In a robot wrist, the joint's angle is read from a magnet ring (bore 15, 22 across, 3 thick) that must be carried by the end of a steel cable tube. With z = 0 at the circuit board's underside, the ring lies from z = -4 to -1, and a spinning encoder hub ends at z = -4.5. The tube is 11.67 mm outside and 10 mm inside and ends at z = 3; it has a 1.2 mm hole in its side at z = 1 for a cone-pointed M2 x 2.5 screw. A plastic bush in the board, tapering from 17.2 to 17.1 mm bore and narrowing to 10 mm above z = 4.3, centres the board on this part. Wires leave through the tube. It turns up to 360° either way, and must lift off and return to the same zero. 9,000 a year.

Three diameters have to share one axis: the tube's seat, the ring's seat and the journal in the bush. That makes it a small turned part, in 6061 as the loads are slight.

The bore is 11.7 mm and slides over the tube. A 14.94 mm seat takes the ring with a thin glue line, against the shoulder of a 17 mm journal that runs in the bush with 0.1 to 0.2 mm of play. At z = 3 the bore narrows to 10 mm. This lip rests on the tube's end, which sets the height, and covers its edge, so the wires pass a bevelled mouth.

The M2 thread goes through the 2.65 mm wall at z = 1. With its cone seated in the tube's hole, the screw ends 0.37 mm under the journal's surface and can't scrape the bush. Taking it out frees the hub, and the hole brings the zero back.

CAD program (CadQuery, mm):

```python
"""Small magnet hub. Here z counts from the joint's centre, and the board's underside lies at z = 30."""

import cadquery as cq

BOND = 0.06  # glue line, on the diameter
LEAD = 0.4  # lead-in chamfer

spacer_h, board_t = 20, 1.6
tube_d, tube_bore = 12, 10
plate_top = 10

board_z = plate_top + spacer_h
board_top = board_z + board_t
magnet_z = board_z - 4
tube_top = board_top + 1.4
neck_d = tube_d - 0.3
magnet_bore = tube_d + 3
journal_d = tube_d + 5

MAGNET_H = 3
MAGNET_SCREW_Z = 5
MAGNET_SCREW, MAGNET_SCREW_DEPTH = 2, 3


def magnet_hub_profile():
    """Carries the magnet ring, and lifts off the tube with it, so that brake, seals and gear can be changed."""
    seat, shoulder, top = magnet_bore - BOND, magnet_z + MAGNET_H, tube_top + 1
    return [(neck_d / 2, magnet_z), (seat / 2, magnet_z), (seat / 2, shoulder), (journal_d / 2, shoulder),
            (journal_d / 2, top), (tube_bore / 2, top), (tube_bore / 2, tube_top), (neck_d / 2, tube_top)]


hub = (
    cq.Workplane("XZ")
    .polyline(magnet_hub_profile()).close()
    .revolve(360, (0, 0, 0), (0, 1, 0))
    .faces("<Z").edges().chamfer(0.3)
    .faces(">Z").edges(cq.selectors.RadiusNthSelector(-1)).chamfer(LEAD)
    .faces(">Z").edges(cq.selectors.RadiusNthSelector(0)).chamfer(0.2)
)

# the tapped hole goes through the wall on the -x side
magnet_hub_tap = (
    cq.Workplane("YZ", origin=(-journal_d / 2, 0, magnet_z + MAGNET_SCREW_Z))
    .circle(MAGNET_SCREW / 2)
    .extrude(MAGNET_SCREW_DEPTH)
)

result = hub.cut(magnet_hub_tap)
```
